- Covers the place where a 7 mm encoder lead leaves a motor's end cap, and guides the lead forward.
- Datum: centre of the 8.8 mm wire hole in the cap's flat; y up, f forward along the lead, whose axis lies in the flat.
- The flat ends at f = 10.5. M2 threads at x ±8.6, f = 6.5.
- Beyond it, a 17.6 mm wide pad at y = -4 runs to f = 23.
- A rubber gasket 1.1 mm thick lies on the flat, its outline 12 mm wide and round behind the hole; it needs 0.25 mm of squeeze.
- A rubber bush, 9.6 mm outside, surrounds the lead from f = 5.5 to 10.5 and must be pressed to 9.2 mm. Its lower half lies in a half-round bed in the flat, 4.6 mm in radius and open in front.
- Any pull on the lead pushes the bush forward and has to end in this piece.
- The lead bends upward and sideways in front. Coolant mist, about 100 °C; 30,000 a year.

Three jobs meet here: squeezing the rubber, stopping the lead's pull, and keeping the lead from kinking. One moulding in glass-filled PBT does the first two and half of the third, and stays stiff in the heat.

A half-round hood with 1.4 mm walls presses the bush to 9.2 mm. Its rim ends 0.85 mm above the flat, so the 1.1 mm gasket gets its 0.25 mm of squeeze once the ears are down on metal; the screws can't crush it further. At the front a half-round lip, 0.8 mm thick with a 7.3 mm opening, lets the lead through but stops the bush.

Ahead of the lip, a trough on the lower pad opens from 4.1 to 8.5 mm radius, so a sideways bend gets a flare. The trough is open above, though, and an upward bend bears on the lip's front edge, 0.15 mm over the lead. A square edge would dig into the lead there, so this one has a 0.5 mm radius. That is no flare, and the lead must also be tied so that it rises at a radius of 28 mm or more, four times its thickness.

The trough's floor lies along the lead's underside, at y = -3.5. That leaves it 0.5 mm thick at its thinnest, with the pad to back it; a floor of 0.8 mm would stand 0.3 mm into the lead.

Each ear is 2 mm thick under its screw, with a sunk seat. Between hood and trough the mould's halves meet on faces leaning 4°, which close without rubbing.

The model, in build123d:

```python
"""Signal outlet. A hood over the pedestal, and in front of it a flared trough that keeps the lead from kinking sideways.

The pedestal's top is the cap's flat, and the well is its wire hole. The origin is the brief's datum, with y up; forward, f, is -z.
"""

import math
from build123d import *

DRAFT = 1.5
SHUT_OFF = 4
M2_CLEAR = 2.4
HOOD_R, HOOD_WALL, EAR_X, EAR_R, EAR_T, EAR_L = 6, 1.4, 8.6, 2.8, 2, 8
EAR_RIM = 0.7
EAR_SEAT_D = 4.2
PEDESTAL_AT = 137.5
SIGNAL_SCREW_AT = 141.5
SIGNAL_WELL_AT = 148
PEDESTAL_Y = 33.3
SIGNAL_LEAD_D = 7
TROUGH_W, TROUGH_Y, TROUGH_NOSE_AT, TROUGH_NOSE_Y, TROUGH_FLARE = 17, 29.3, 125, 32.5, 2.5
PAD_SQUEEZE = 0.25
GASKET_T = 1.1
HOOD_LIP = 0.8
LIP_PLAY = 0.15
LIP_ROUND = 0.5


def lean(depth, angle=DRAFT):
    return depth * math.tan(math.radians(angle))


def level(y):
    """The plane at height y, seen from above: its x is the piece's x, its y the piece's -z."""
    return Plane((0, y, 0), x_dir=(1, 0, 0), z_dir=(0, 1, 0))


def figure(points, plane=Plane.XZ):
    """A closed outline; a third number rounds that corner. On XZ it is the half section (r, z) of a round piece."""
    with BuildSketch() as sketch:
        with BuildLine():
            Polyline([p[:2] for p in points], close=True)
        make_face()
        for x, y, radius in (p for p in points if len(p) > 2):
            fillet(sketch.vertices().sort_by_distance((x, y, 0))[0], radius)
    face = sketch.face()
    return plane * (face if face.normal_at().Z > 0 else -face)


def hood(r, length, foot):
    """A half-round tunnel toward -z with a domed back, on walls that reach down by foot."""
    with BuildPart() as tunnel:
        with BuildSketch(Plane.XY) as arch:
            Circle(r)
            Rectangle(2 * r, r, align=(Align.CENTER, Align.MAX), mode=Mode.SUBTRACT)
            if foot:
                Rectangle(2 * r, foot, align=(Align.CENTER, Align.MAX))
        extrude(amount=-length)
        revolve(arch.face().split(Plane.YZ), -Axis.Y, 180)
    return tunnel.part


def shut_off(y, z):
    """The plane across the lead through that place, leaning back from the vertical; it faces the well."""
    return Plane((0, y, z), x_dir=(1, 0, 0), z_dir=(0, -lean(1, SHUT_OFF), 1))


def ears(y, z):
    """Two lugs with rounded rims, in which the screw heads are sunk."""
    with BuildPart() as lugs:
        with BuildSketch(level(y)), Locations((0, -z)):
            RectangleRounded(2 * (EAR_X + EAR_R), EAR_L - 1, EAR_R)
        extrude(amount=EAR_T + EAR_RIM)
        fillet(lugs.faces().sort_by(Axis.Y)[-1].edges(), 0.5)
        with Locations(level(y + EAR_T + EAR_RIM)), Locations([(s * EAR_X, -z) for s in (1, -1)]):
            CounterBoreHole(M2_CLEAR / 2, EAR_SEAT_D / 2, EAR_RIM)
    return lugs.part


SIGNAL_HOOD_L = SIGNAL_WELL_AT - PEDESTAL_AT
TROUGH_FLOOR, TROUGH_BACK, TROUGH_THROAT = TROUGH_Y - PEDESTAL_Y, -SIGNAL_HOOD_L - 0.3, -SIGNAL_HOOD_L - 2


def hood_plan(r):
    """What the encoder's hood covers of the pedestal, out to that radius."""
    with BuildSketch() as plan:
        Circle(r)
        Rectangle(2 * r, SIGNAL_HOOD_L, align=(Align.CENTER, Align.MIN))
    return level(0) * plan.face()


def signal_outlet_room():
    with BuildPart() as room:
        extrude(hood_plan(HOOD_R), amount=GASKET_T - PAD_SQUEEZE)
        add(hood(HOOD_R - HOOD_WALL, 1 - TROUGH_THROAT, 0))
        with Locations((0, 0, -SIGNAL_HOOD_L - HOOD_LIP)):
            add(ring(2 * HOOD_R + 1, SIGNAL_LEAD_D + 2 * LIP_PLAY, HOOD_LIP), mode=Mode.SUBTRACT)
        with Locations((0, 0, -SIGNAL_HOOD_L)):
            Box(2 * (HOOD_R - HOOD_WALL), -TROUGH_FLOOR, 1 - TROUGH_THROAT - SIGNAL_HOOD_L, align=(Align.CENTER, Align.MAX, Align.MAX))
        split(bisect_by=shut_off(EAR_T, TROUGH_THROAT), keep=Keep.TOP)  # the window between hood and trough leans
    return room.part


def ring(outer, bore, thick):
    with BuildPart() as part:
        with BuildSketch():
            Circle(outer / 2)
            Circle(bore / 2, mode=Mode.SUBTRACT)
        extrude(amount=thick)
    return part.part


nose, floor = TROUGH_NOSE_AT - SIGNAL_WELL_AT, TROUGH_FLOOR
with BuildPart() as cover:
    side = [(nose, floor), (TROUGH_BACK + lean(floor, SHUT_OFF), floor), (TROUGH_BACK, 0), (-SIGNAL_HOOD_L + 1, 0), (-SIGNAL_HOOD_L + 1, EAR_T), (TROUGH_BACK - 1.1, EAR_T), (nose + 0.1, TROUGH_NOSE_Y - PEDESTAL_Y, 0.6)]
    extrude(figure(side, Plane.ZY), amount=TROUGH_W, both=True)
    with BuildSketch(Plane.XY.offset(nose)), Locations((0, floor)):
        Trapezoid(TROUGH_W, HOOD_R + 1, 90 - DRAFT, align=(Align.CENTER, Align.MIN))
    extrude(amount=-nose, mode=Mode.INTERSECT)
    for z, r in ((nose, SIGNAL_LEAD_D / 2 + 2 * TROUGH_FLARE), (TROUGH_THROAT, SIGNAL_LEAD_D / 2 + 0.6)):
        with BuildSketch(Plane.XY.offset(z)), Locations((0, r - SIGNAL_LEAD_D / 2)):  # the floor lies along the lead's underside
            Circle(r)
    loft(mode=Mode.SUBTRACT)
    add(hood(HOOD_R, SIGNAL_HOOD_L + HOOD_LIP, 0))
    add(ears(0, SIGNAL_SCREW_AT - SIGNAL_WELL_AT))
    add(signal_outlet_room(), mode=Mode.SUBTRACT)
    lip_front = cover.edges().filter_by(GeomType.CIRCLE).filter_by_position(Axis.Z, -SIGNAL_HOOD_L - HOOD_LIP - 0.01, -SIGNAL_HOOD_L - HOOD_LIP + 0.01)
    fillet(lip_front.group_by(SortBy.RADIUS)[0], LIP_ROUND)  # an upward bend of the lead bears here

result = cover.part
```
